This is the foot of a small wooden robot for three-year-olds. The leg comes down on its centre: 25 mm across, ending in a tenon 14.9 mm across and 10 mm long. The two legs stand 40 mm apart.

The whole robot weighs about 280 g, with its centre of mass about 105 mm above the floor, and must stay up on a 5° slope. It can also sit, with its legs pointing forward and their axes 25.5 mm above the table; the feet must not lift it. Legs come off in play, so the foot must keep its leg out of a 31.7 mm small-parts cylinder.

Allow up to 20 mm of height. A child may pull on the foot with 90 N. Colour matters to us, sharp edges are out, and we need 40,000 a year.

Stability sets the width. A 5° slope needs at least 105 × tan 5° = 9.2 mm from centre to edge of the sole. A 34 mm disc with a 5 mm radius underneath gives 12 mm, enough for a little over 6°.

The same 34 mm won't enter the small-parts cylinder. It leaves 6 mm between the feet, and 8.5 mm under them when the robot sits.

The foot is turned from beech and painted. Being round, it looks right wherever the leg happens to stop turning.

At 15 mm high it takes a hole 15 mm across and 10.5 mm deep, with 4.5 mm of wood below. The extra 0.5 mm of depth lets the leg's shoulder seat before the tenon bottoms. A 90 N pull on the glued tenon is 90 / (π × 15 × 10) = 0.2 MPa. The top edge is eased to 0.8 mm.

The model, in build123d:

```python
"""Foot."""

import math
from build123d import *

LEAD = 0.5
EASE = 0.8  # radius of a sanded edge
DRILL_POINT = 118
ON_BASE = (Align.CENTER, Align.CENTER, Align.MIN)
BELOW = (Align.CENTER, Align.CENTER, Align.MAX)
FOOT_D, FOOT_H, SOLE_R = 34, 15, 5
TENON_D, TENON_L = 15, 10


def point_length(d):
    return d / 2 / math.tan(math.radians(DRILL_POINT / 2))


def bore(d, depth, lead=LEAD, pointed=False):
    """Cuts a blind hole down from each of the current places: flat from a Forstner bit, or pointed from a twist drill."""
    Cylinder(d / 2, depth, align=BELOW, mode=Mode.SUBTRACT)
    if lead:
        Cone(d / 2 - lead, d / 2 + lead, 2 * lead, align=BELOW, mode=Mode.SUBTRACT)
    if pointed:
        with Locations((0, 0, -depth)):
            Cone(0, d / 2, point_length(d), align=BELOW, mode=Mode.SUBTRACT)


with BuildPart() as foot:
    Cylinder(FOOT_D / 2, FOOT_H, align=ON_BASE)
    fillet(foot.edges().sort_by(Axis.Z)[0], SOLE_R)
    fillet(foot.edges().sort_by(Axis.Z)[-1], EASE)
    with Locations((0, 0, FOOT_H)):
        bore(TENON_D, TENON_L + LEAD)

result = foot.part
```
